Users lift the waste bin off its seat and put it back without looking. Two pins, 32 mm apart, must find the bin's hanger and keep it from sliding forward.

The hanger is 1.5 mm sheet with 8.8 mm holes, and it lies flat on the deck. The deck is a 1.5 mm steel skin with 5.5 mm holes over an 8 mm aluminium plate threaded M5 right through; nothing may stick out below the plate. The bin is lifted 10 mm before it is drawn forward, so the pins must be lower than that.

A full bin weighs about 2 kg and hangs in front of the pins, which puts roughly 10 N sideways on each. Expect spilled media and ethanol. We need 60 a year.

Sixty small round parts that stand in spills are bar work: 303 stainless, which turns well.

The head is 7.95 across at the deck, for the 8.8 hole. It stays cylindrical for only 0.5, then tapers to 3 over the next 5. The small end finds the hole from 2.9 aside, and the steep cone can't wedge in it. At 5.5 high, the pin is cleared by a 10 mm lift with room to spare.

Below the head an M5 stud reaches 8.5 down, which ends 1 mm inside the plate. Its first 2 mm are relieved to 3.8, so the thread starts below the 1.5 skin and the head pulls down tight on it.

A driver's slot, 1 wide and 1.5 deep, crosses the top. At 10 N the strength of an M5 stud is no question.

The part in CadQuery (millimetres):

```python
"""Bin pin."""

import cadquery as cq

PIN_D = 8
PIN_FIT = 0.05
PIN_STUD = 8.5
PIN_RELIEF = (3.8, 2)
PIN_SLOT = 1.5
BIN_PIN_H, BIN_PIN_POINT, BIN_PIN_SLOT = 5.5, (3, 5), 1  # a cone that finds the hanger and can't wedge in it

height = BIN_PIN_H
point = BIN_PIN_POINT
slot = BIN_PIN_SLOT

r, core, relief = (PIN_D - PIN_FIT) / 2, PIN_RELIEF[0] / 2, -PIN_RELIEF[1]
pin = (
    cq.Workplane("XZ")
    .polyline([
        (0, -PIN_STUD),
        (core, -PIN_STUD),
        (2.5, 2.5 - core - PIN_STUD),
        (2.5, relief),
        (core, relief),
        (core, 0),
        (r, 0),
        (r, height - point[1]),
        (point[0] / 2, height),
        (0, height),
    ])
    .close()
    .revolve(360, (0, 0, 0), (0, 1, 0))
    .cut(
        cq.Workplane("XY", origin=(0, 0, height - PIN_SLOT))
        .box(2 * r, slot, PIN_SLOT, centered=(True, True, False))
    )
)

result = pin
```
